- One wall of a short air duct that leads from a blower chamber to a hood's slotted front panel, under the roof.
- Datum: the hood's front plane, the roof's underside, and this wall's outer face.
- The duct is 232 mm wide outside. Its rear end meets a bulkhead 430 mm back.
- Its floor lies between the side walls. The floor's underside is 206.8 mm down as far as 160 mm back, climbs to 153.8 mm down at 195 mm, then runs level.
- A 140 mm motor lies across below, its axis 250 mm back and 233.8 mm down.
- Two No. 8 screws come through the roof 38 mm inboard, 209 and 351 mm back.
- A fire damper 229 mm wide can be fitted in the mouth, with screws into its side 129 mm back, 26.8 and 180.8 mm down.
- The front panel's skin is 1.2 mm thick; its top flange, 20 mm deep, lies 1.8 mm under the roof.
- Clean air at up to 500 Pa. 300 a year.

The roof serves as the duct's lid, so this wall needs only a flange to hang from. A 50 mm flange turns inward under the roof and has two 3.3 mm pilot holes for the roof screws.

The lower edge follows the floor. Its raised rear part passes 10 mm over the motor.

In 1.2 mm sheet, two such walls leave 229.6 mm inside, so the 229 mm damper slides in with 0.3 mm each side. Two 5.5 mm holes take its screws.

The flange stops 24 mm from the front plane, clear of the front panel's top flange. The wall itself runs on as a tongue to 3 mm, only 1.8 mm from the panel's skin, to keep most of the air in the duct. The tongue is cut lower at the top for the same flange.

It is laser cut from stainless 304 and folded once.

The part in OpenSCAD (millimetres):

```openscad
/*
Right duct side. The roof is the duct's lid, and the duct's floor rises over the motor. The damper fits in the duct's mouth,
with two screws through each side wall.

Drawn where it stands in the hood: y runs back from the front plane and z points up. The roof's underside is at z = 2578.8,
and this wall's outer face at x = -367, with the duct on its -x side
*/

$fn = 96;

T = 1.2;
WIDE = 5.5;
PILOT = 3.3;
FIT = 0.3;  // between the damper and the duct's floor
DOOR_TOP = 2577;
ROOF = 2580;
UNDER_ROOF = ROOF - T;
SCOOP_W = 232;
DAMPER_L = 203;
DAMPER_H = 120;
BULKHEAD = 430;
DUCT_X = -483;
DUCT_W = SCOOP_W;
DUCT_Y = 24;
DUCT_FLOOR = [[3, 2372], [160, 2372], [195, 2425], [BULKHEAD, 2425]];  // clear of the damper's blade, either way round

FRONT_DAMPER = [DUCT_X, DUCT_Y + DAMPER_H, DUCT_FLOOR[0][1] + T + FIT + DAMPER_L / 2];  // its seat for front discharge
DUCT_SCREWS = [for (y = [209, 351]) [DUCT_X + 78, y]];
DAMPER_HOLES = [for (z = [-77, 77]) [FRONT_DAMPER[1] - 15, FRONT_DAMPER[2] + z]];

EPS = 0.01;

x = DUCT_X + DUCT_W / 2;
front = DUCT_FLOOR[0][0];
bottom = DUCT_FLOOR[0][1];

function arc(centre, r, from, to, steps = $fn / 4) =
    [for (i = [0:steps]) let (a = from + (to - from) * i / steps) centre + r * [cos(a), sin(a)]];

module side() {
    bend = [x - 2 * T, UNDER_ROOF - 2 * T];

    translate([0, BULKHEAD, 0])
        rotate([90, 0, 0])
            linear_extrude(BULKHEAD - DUCT_Y)
                polygon(concat(
                    [[x, bottom]],
                    arc(bend, 2 * T, 0, 90),
                    [[x - 50, UNDER_ROOF], [x - 50, UNDER_ROOF - T]],
                    arc(bend, T, 90, 0),
                    [[x - T, bottom]]
                ));
}

// reaches into the front panel
module tongue() {
    translate([x - T, front, bottom])
        cube([T, DUCT_Y - front + EPS, DOOR_TOP - 4 * T - bottom]);
}

module under_floor() {
    translate([x - T - EPS, 0, 0])
        rotate([90, 0, 90])
            linear_extrude(T + 2 * EPS)
                polygon([
                    DUCT_FLOOR[1],
                    DUCT_FLOOR[2],
                    DUCT_FLOOR[3] + [EPS, 0],
                    [BULKHEAD + EPS, bottom - EPS],
                    [DUCT_FLOOR[1][0], bottom - EPS],
                ]);
}

difference() {
    union() {
        side();
        tongue();
    }

    under_floor();

    for (p = DUCT_SCREWS)
        translate([p[0], p[1], ROOF - 3])
            cylinder(d = PILOT, h = 3);

    for (p = DAMPER_HOLES)
        translate([x - 3, p[0], p[1]])
            rotate([0, 90, 0])
                cylinder(d = WIDE, h = 3 + EPS);
}
```
